A 13 mm motor drives a small servo's gear train through this first pinion. Heights are from the motor's front face.

- Motor shaft: 1.0 mm, tip at 2.6, with a straight knurl 1.03 over its ridges from 0.9 to 2.3. The shaft can be backed from behind while parts are pressed on.
- Mating wheel: hardened steel, 22 teeth, module 0.3, 20°, profile shift -0.5, centre distance 4.5, from 1.38 to 2.08. The step is 2.75:1.
- Surroundings: the motor's boss ends at 0.6; the pinion stands in a 4 mm hole up to 2.2; another wheel passes at 3.18, its edge 0.6 from the shaft's axis.
- Duty: 3.8 mN m at stall, 25,000 rpm free, greased, both directions.
- Quantity: 6,000 a year.

A 2.75 step to 22 teeth means 8 teeth. So few would be deeply undercut, so the profile is shifted by +0.5, which also keeps the 4.5 centres with the wheel's -0.5. The tips are topped to 3.2 to leave a land.

The pinion is free-machining brass C360, turned, reamed and hobbed. Its load is light: 3.8 mN m at 1.2 mm is 3.2 N, or about 45 MPa at the tooth roots. Brass also runs well against hardened steel.

The bore is 1.0, so only the knurl's ridges bite, by 0.03 on the diameter. The 0.48 wall under the teeth stays elastic, and the press takes about 40 N.

At 1.7 long it covers the whole knurl, ends flush with the shaft and overlaps the wheel by about 0.5 on each side. Each tooth is cut 0.007 thin for backlash.

CAD program (OpenSCAD, mm):

```openscad
// Motor pinion. Its z = 0 is the end toward the motor, 0.9 above the motor's front face.

$fn = 96;

EDGE_BREAK = 0.1;
MOTOR_SHAFT_D = 1;
MODULE = 0.3;
PRESSURE = 20;
SHIFT = 0.5;
BACKLASH = 0.007;  // the backlash comes off each tooth's thickness at the hob
MOTOR_TEETH = 8;
PINION_TIP_D = 3.2;  // topped, to leave a land on the tips
MOTOR_PINION_L = 1.7;

FLANK_STEPS = 16;
eps = 0.01;

function degrees(radians) = radians * 180 / PI;

function involute(angle) = degrees(tan(angle)) - angle;

function polar(radius, angle) = radius * [cos(angle), sin(angle)];

function root_radius(teeth, shift) = MODULE * (teeth / 2 - 1.25 + shift);

function base_radius(teeth) = MODULE * teeth / 2 * cos(PRESSURE);

// Half the angle that a tooth spans at that radius.
function half_tooth(teeth, shift, radius) =
    (90 + degrees(2 * shift * tan(PRESSURE) - BACKLASH / MODULE)) / teeth
    + involute(PRESSURE)
    - involute(acos(min(1, base_radius(teeth) / radius)));

// Involute spur teeth, the first one on +x.
module gear_outline(teeth, shift) {
    root = root_radius(teeth, shift);
    tip = PINION_TIP_D / 2;
    foot = max(root, base_radius(teeth));
    radii = [for (i = [0:FLANK_STEPS]) foot + (tip - foot) * pow(i / FLANK_STEPS, 2)];
    land = half_tooth(teeth, shift, tip);

    right = [for (r = radii) polar(r, -half_tooth(teeth, shift, r))];
    top = [for (i = [-3:3]) polar(tip, land * i / 4)];
    left = [for (i = [FLANK_STEPS:-1:0]) polar(radii[i], half_tooth(teeth, shift, radii[i]))];

    circle(root);
    for (i = [0:teeth - 1])
        rotate(i * 360 / teeth)
            polygon(concat([[0, 0]], right, top, left));
}

// Round through hole from z = 0 up, with a chamfered mouth at the bottom.
module bore(diameter, length, lead_in) {
    r = diameter / 2;
    rotate_extrude()
        polygon([
            [0, -eps],
            [r + lead_in + eps, -eps],
            [r, lead_in],
            [r, length + eps],
            [0, length + eps]
        ]);
}

difference() {
    linear_extrude(MOTOR_PINION_L)
        gear_outline(MOTOR_TEETH, SHIFT);
    bore(MOTOR_SHAFT_D, MOTOR_PINION_L, EDGE_BREAK);
}
```
